The head of a serving robot is screwed to an oval plate that closes a thin plastic collar. The collar can't carry it, so we need a metal part inside the collar that does.

Below are four posts with M6 threads, their tops flush with the collar's floor, at 126 mm left and right and 141 front and back of the neck's axis. The plate's underside is 31.4 above them. Its eight M4 screws come from above, every 45 degrees of parameter on an ellipse with half axes of 165 and 180. Keep a 200 mm round throat open for cables and hands. At plate height the collar leaves half axes of about 183 and 201.

Assume a 100 N sideways push on the head, 120 mm above the plate. The head must come off by the eight screws alone. We'll want 120 in a year.

The posts lie on a smaller oval than the plate's screws, and 31.4 mm lower. A flat ring on the posts with eight arms cranked up to the screws joins the two in one piece. Laser and press brake make it from 3 mm 5052, with no welding.

The ring is 24 mm wide, centred on the posts. Its inner half axes are 114 and 129, so the throat stays open. Holes of 6.6 take the M6 screws.

Each arm is 18 wide and bent to a Z. Its riser stands 14 mm inside the screw, which leaves room for a press-in M4 nut in a 5.4 hole; the tip ends 9 mm beyond. Because the nuts are captive, the head unscrews from above. Four of the arms stand over posts; the other four hang on free stretches of the ring, which give way, so we don't count on them. A 100 N push then puts about 25 N x 30 mm on each of the four. Its tilt of 12 N m adds about 12,000 / (2 x 165) = 36 N x 27 mm on the worst one. Together that is some 64 MPa on an 18 x 3 section; 5052-H32 yields at about 160.

The part in CadQuery (millimetres):

```python
"""Collar spider."""

import math
import cadquery as cq

SIDES = (-1, 1)  # the robot faces -y: its right side, then its left
CLEAR = {3: 3.4, 4: 4.5, 5: 5.5, 6: 6.6, 8: 9}  # clearance holes
CLINCH_HOLE = {3: 4.2, 4: 5.4, 5: 6.4}  # for self-clinching standoffs and nuts
COLLAR_T, COLLAR_H = 2.6, 34
CAP_POSTS = (126, 141)  # across and along, from the neck axis
CAP_SCREWS = [(s * x, s * y) for s in SIDES for x, y in ((CAP_POSTS[0], 0), (0, CAP_POSTS[1]))]
COLLAR_SCREW_RING = (165, 180)
COLLAR_SCREWS = [(COLLAR_SCREW_RING[0] * math.cos(math.radians(a)), COLLAR_SCREW_RING[1] * math.sin(math.radians(a))) for a in range(0, 360, 45)]
SPIDER_T, SPIDER_RING, SPIDER_ARM = 3, 24, 18  # a ring on the posts with a cranked arm under each collar screw; their widths
SPIDER_RISER, SPIDER_TIP = 14, 9  # inside and outside the screw


def cranked_strip(plane, start, riser, end, top, t):
    """The section of a sheet with two square bends, inside radius one thickness, from the ground up to top."""
    return (
        cq.Workplane(plane)
        .moveTo(start, 0)
        .lineTo(riser - 1.5 * t, 0)
        .tangentArcPoint((2 * t, 2 * t))
        .lineTo(riser + t / 2, top - 2 * t)
        .tangentArcPoint((t, t))
        .lineTo(end, top - t)
        .lineTo(end, top)
        .lineTo(riser + 1.5 * t, top)
        .tangentArcPoint((-2 * t, -2 * t))
        .lineTo(riser - t / 2, 2 * t)
        .tangentArcPoint((-t, -t))
        .lineTo(start, t)
        .close()
    )


t, top = SPIDER_T, COLLAR_H - COLLAR_T
spider = cq.Workplane("XY").ellipse(*(r + SPIDER_RING / 2 for r in CAP_POSTS)).extrude(t)
for x, y in COLLAR_SCREWS:
    reach = math.hypot(x, y)
    plane = cq.Plane(origin=(0, 0, 0), xDir=(x, y, 0), normal=(y, -x, 0))
    arm = cranked_strip(plane, CAP_POSTS[0], reach - SPIDER_RISER, reach + SPIDER_TIP, top, t)
    spider = spider.union(arm.extrude(SPIDER_ARM / 2, both=True))

openings = (
    cq.Workplane("XY")
    .ellipse(*(r - SPIDER_RING / 2 for r in CAP_POSTS))
    .extrude(COLLAR_H)
)
screw_holes = (
    cq.Workplane("XY")
    .pushPoints(CAP_SCREWS)
    .circle(CLEAR[6] / 2)
    .pushPoints(COLLAR_SCREWS)
    .circle(CLINCH_HOLE[4] / 2)
    .extrude(COLLAR_H)
)

result = spider.cut(openings).cut(screw_holes)
```
